Incoming and outgoing neutral cables meet on this bar in an outdoor meter box. It also earths the box. Origin: on the box's back wall, midway between the two cable lugs; y up, z out. The box is galvanised steel, painted.

- Current: 200 A from lug to lug.
- Lugs at y ±28: feet 29 mm wide and 30 mm long, each held by an M8 bolt from behind whose head and washer take 7.3 mm. Each foot has a heel that hooks over a straight edge 12.3 mm from the hole. The screws that clamp the cables in the lugs are tightened to 25 N m.
- M5 studs in the wall at y 66, -66 and -84. The last also holds a ground lug.
- A small wire with an M4 ring terminal attaches between the lugs, from the front.
- Another bracket's foot begins 18 mm to the right.
- The lug feet may stand no more than 25 mm off the wall.
- Quantity: 20,000 a year.

Bolt heads behind the lugs need room, so the bar is a bridge. Its middle stands with its top 18 mm off the wall, which leaves 15 - 7.3 = 7.7 mm behind the bolts. Both ends come down to lie flat on the wall, where nuts on the studs bond bar and box. The wall under both ends and the studs' threads must be masked when the box is painted, or the bar lies on paint instead of metal. The lower end runs on to y -93 and carries the ground lug.

It is stamped from 3 mm ETP copper and tinned. It has no spring to keep, so the better conductor is the right one. The width of 24.6 mm gives the lugs' heels their edge at 12.3 mm. At the narrowest place between the lugs, beside the M4 hole, (24.6 - 4) x 3 = 62 mm² carries 200 A at 3.2 A/mm².

That hole has a collar 1 mm deep on the underside, so the thread is 4 mm long and needs no nut. Bends have an inside radius of one thickness, and the bridge is flat for the whole length of the lug feet.

CAD program (CadQuery, mm):

```python
"""Neutral bar."""

import cadquery as cq

PLATE_T = 3
PLATE_COLLAR = 1
LUG_W = 29
HEEL_W = 2
PAD = LUG_W / 2 - HEEL_W - 0.2
NEUTRAL_H = 18
NEUTRAL_LUG_Y = 28
BOND_Y = 66
GROUND_Y = -84

leg = NEUTRAL_LUG_Y + 22
inner, outer = leg - PLATE_T / 2, leg + PLATE_T / 2
front, back = BOND_Y + 9, GROUND_Y - 9
mid = NEUTRAL_H / 2

bar = (
    cq.Workplane("YZ")
    .polyline([
        (front, 0),
        (front, PLATE_T),
        (outer, PLATE_T),
        (outer, NEUTRAL_H),
        (-outer, NEUTRAL_H),
        (-outer, PLATE_T),
        (back, PLATE_T),
        (back, 0),
        (-inner, 0),
        (-inner, NEUTRAL_H - PLATE_T),
        (inner, NEUTRAL_H - PLATE_T),
        (inner, 0),
    ])
    .close()
    .extrude(PAD, both=True)
)

# inside of the bends, then outside
bar = (
    bar.edges("|X")
    .filter(lambda e: abs(e.Center().y) < outer + 1 and abs(e.Center().z - mid) < mid - 1)
    .fillet(PLATE_T)
)
bar = (
    bar.edges("|X")
    .filter(lambda e: abs(e.Center().y) < outer + 1 and abs(e.Center().z - mid) > mid - 1)
    .fillet(2 * PLATE_T)
)

# tapped M4 collar for the potential lead
collar = (
    cq.Workplane("XY", origin=(0, 0, NEUTRAL_H - PLATE_T))
    .circle((4 + PLATE_T) / 2)
    .extrude(-PLATE_COLLAR)
)
bar = bar.union(collar)

holes = (
    cq.Workplane("XY")
    .pushPoints([(0, BOND_Y), (0, -BOND_Y), (0, GROUND_Y)])
    .circle(2.75)
    .extrude(NEUTRAL_H)
)
lug_holes = (
    cq.Workplane("XY")
    .pushPoints([(0, NEUTRAL_LUG_Y), (0, -NEUTRAL_LUG_Y)])
    .circle(4.2)
    .extrude(NEUTRAL_H)
)
tapping = cq.Workplane("XY").circle(2).extrude(NEUTRAL_H)

result = bar.cut(holes).cut(lug_holes).cut(tapping)
```
